Each slot of a 230 V motor's stator needs insulation between copper and steel. The core is 35 mm long. Its 24 slots are 4.6 wide with parallel sides, and run from radius 30 to a full-round bottom at radius 44. Two tooth lips leave a 2 mm mouth at the inner end. Coils are laid in through that mouth and turn sideways from 3 mm beyond each end of the core. Afterwards a separate closing strip slides in along the mouth, against the inner faces of this part, and the whole is varnished. The motor's thermal cut-out opens at 130 °C. Copper space is short, so waste none of it. Quantity: 72,000 a year.

A strip of polyester film, die-cut and bent into a U, follows the slot's sides and round bottom. It is 0.25 mm thick and leaves 4.1 of the 4.6 width for copper; film of twice the thickness would leave 3.6, a loss of 12%.

The strip is 39 long, so it stands 2 mm out of the core at each end. That covers the sharp edge of the end sheet, where the wire would otherwise chafe, and still stops 1 mm short of the coils' turn. The legs end at radius 30.25, just behind the tooth lips, and leave the mouth open for winding. Their straight sides give the closing strip a face to lap. Varnish fixes the liner, so it needs no tabs or folds.

The model, in build123d:

```python
"""Slot liner."""

from build123d import *

CORE_L = 35
SLOT_W = 4.6
SLOT_IN = 30
SLOT_OUT = 44
LINER_T = 0.25
LINER_OUT = 2
CUT = Mode.SUBTRACT


def stator_slot(inset):
    with BuildSketch() as s:
        with Locations((SLOT_IN, 0)):
            SlotOverall(2 * (SLOT_OUT - SLOT_IN - inset), SLOT_W - 2 * inset)
        split(bisect_by=Plane.YZ.offset(SLOT_IN + (LINER_T if inset else 0)))
    return s.sketch


with BuildPart() as p:
    with BuildSketch(Plane.XY.offset(-LINER_OUT)):
        add(stator_slot(0))
        split(bisect_by=Plane.YZ.offset(SLOT_IN + LINER_T))
        add(stator_slot(LINER_T), mode=CUT)
    extrude(amount=CORE_L + 2 * LINER_OUT)

result = p.part
```
